Flat heating rods in a 230 V air heater are wrapped in a thin insulating film. The film sleeve runs past the heating chips at both ends, and this part closes each open end against moisture and dirt.

- Sleeve inside: 3.6 mm thick, 16 mm high.
- Depth to fill: 9.5 mm, from the end of the last chip to the sleeve's edge.
- At one end of each rod two flat metal tags, 3 x 0.3 mm, run out along opposite faces, one near the top and one near the bottom. The part must close round them. Two metal bars, welded to the tags, cross this end 0.5 mm beyond the sleeve's edge.
- The part is laid in place before the film is wound round it, so it can't need pushing in.
- It touches chips at up to 225 °C and lies between live parts at 230 V.
- 160,000 a year, one kind for both ends.

Heat and voltage together leave little choice: the block must stay soft beside a 225 °C chip and insulate. Heat-resistant silicone does both. Since the shape is a flat rectangle, I cut it from 4 mm sheet with a steel-rule die, which is cheap even for 160,000 pieces.

The block is 7 mm long, 2.5 mm less than the depth from the chip to the edge, and is laid against the last chip. It is made larger than the sleeve's inside, 4 mm against 3.6 and 16.2 mm against 16, so the wound film squeezes it tight on its four long sides. At a tag only 3.3 mm remains, a squeeze of 0.7 mm; the silicone yields there and closes round the metal, so no notches are needed and the same block fits both ends. Corners of 0.5 mm radius keep sharp points off the film.

A block of the full depth would be too long. Silicone yields but keeps its volume: squeezed from a section of 64.8 mm² to 57.6, or to 55.8 where the tags lie, 9.5 mm would grow to 10.7 or 11.0 mm. The block would then stand 1.2 to 1.5 mm out of the sleeve and press on the bars, which are only 0.5 mm away; heat would swell it further. The 7 mm block, once squeezed, is about 8 mm long and ends some 1.5 mm inside the edge, which leaves room for the heat: even if all of it reached 225 °C and gained 18% in volume, it would be 9.6 mm long at the tags and clear the bars.

One need is still missed: the end is shut, but when cold the last 1.5 mm of the 9.5 mm depth stays empty. To fill that too, the block would have to be 8.5 mm long and the bars stand 2.5 mm beyond the edge instead of 0.5 mm, since at the tags such a block would be 9.9 mm long cold and up to 11.6 mm hot. The brief sets where the bars are, so the lead engineer must choose: accept the empty 1.5 mm, or have the bars moved out by 2 mm.

The model, in build123d:

```python
"""End seal. A soft block, squeezed by the wrap, that shuts the sleeve's end; at one end of the rod the tags bed into it. Drawn lying flat: its length runs along X, the sleeve's height along Y"""

from build123d import *

CHIPS = 3
CHIP_L = 28
CHIP_H = 16
FILM = 0.2
SLEEVE_L = 103
SEAL_T = 4
PACK_L = CHIPS * CHIP_L
SEAL_ROOM = 2.5  # silicone keeps its volume: squeezed and hot, the block grows lengthwise
SEAL_L = (SLEEVE_L - PACK_L) / 2 - SEAL_ROOM


with BuildPart() as seal:
    with BuildSketch():
        RectangleRounded(SEAL_L, CHIP_H + FILM, 0.5)
    extrude(amount=SEAL_T)

result = seal.part
```
